We need 120 hinge pins a year for the rearmost joint of an animatronic tail, which swings up to 16° from straight on an upright axis. Two fork plates, each 12 mm thick with a reamed 12 mm hole, stand 40 mm apart. Between them sits the next link's boss with two bronze bushes of 12 mm bore, each 12 mm long, whose middles lie 13.5 mm above and below the joint's centre. A hand pressing on the tail's end tilts the boss with 160 N m. The joint is under a skin outdoors, may get damp, and must come apart for service without damage.

The tilt is what loads this pin. The fork plates' middles are 52 mm apart, so each reacts with 160 / 0.052 = 3,080 N, at 12.5 mm from the nearest bush's middle. That bends the pin with 38 N m, or about 230 MPa. Mild steel would be at its yield. I use 42CrMo4, which in its quenched and tempered state bears well over twice that.

The pin is turned from bar and zinc plated against damp. Its shank is 11.95 mm, to slide through the reamed holes and the bushes. An 18 mm head, 4 mm high, rests on the upper plate, so gravity keeps the pin in even if its clip is lost.

At the lower end a 9 mm groove takes a standard DIN 6799 clip, which a fitter can pull off. The groove starts 65 mm under the head. The plates and gap take 64 mm, which leaves 1 mm of end play. Nearly 4 mm more of shank supports the clip, and the end is chamfered.

The model, in FreeCAD:

```python
"""Short pin."""

import FreeCAD as App
import Part
from FreeCAD import Vector

TRUSS_TUBE = (40, 2.5)
TAIL_PLATE = 12
PIN_D = 12
PIN_PLAY = 0.05
CLIP = (9, 18.5, 1.1)
END_PLAY = 0.5


def pin_profile(grip):
    """A headed pin with a groove for its clip; z = 0 is under the head."""
    r, groove = (PIN_D - PIN_PLAY) / 2, -grip - 2 * END_PLAY
    return [(0, groove - 5), (r - 1, groove - 5), (r, groove - 4), (r, groove - CLIP[2] - 0.05), (CLIP[0] / 2, groove - CLIP[2] - 0.05), (CLIP[0] / 2, groove), (r, groove), (r, 0),
            (9, 0), (9, 3.5), (8.5, 4), (0, 4)]


profile = pin_profile(TRUSS_TUBE[0] + 2 * TAIL_PLATE)

points = [Vector(x, 0, z) for x, z in profile]
face = Part.Face(Part.makePolygon(points + points[:1]))
result = face.revolve(Vector(0, 0, 0), Vector(0, 0, 1), 360)

Part.show(result)
```
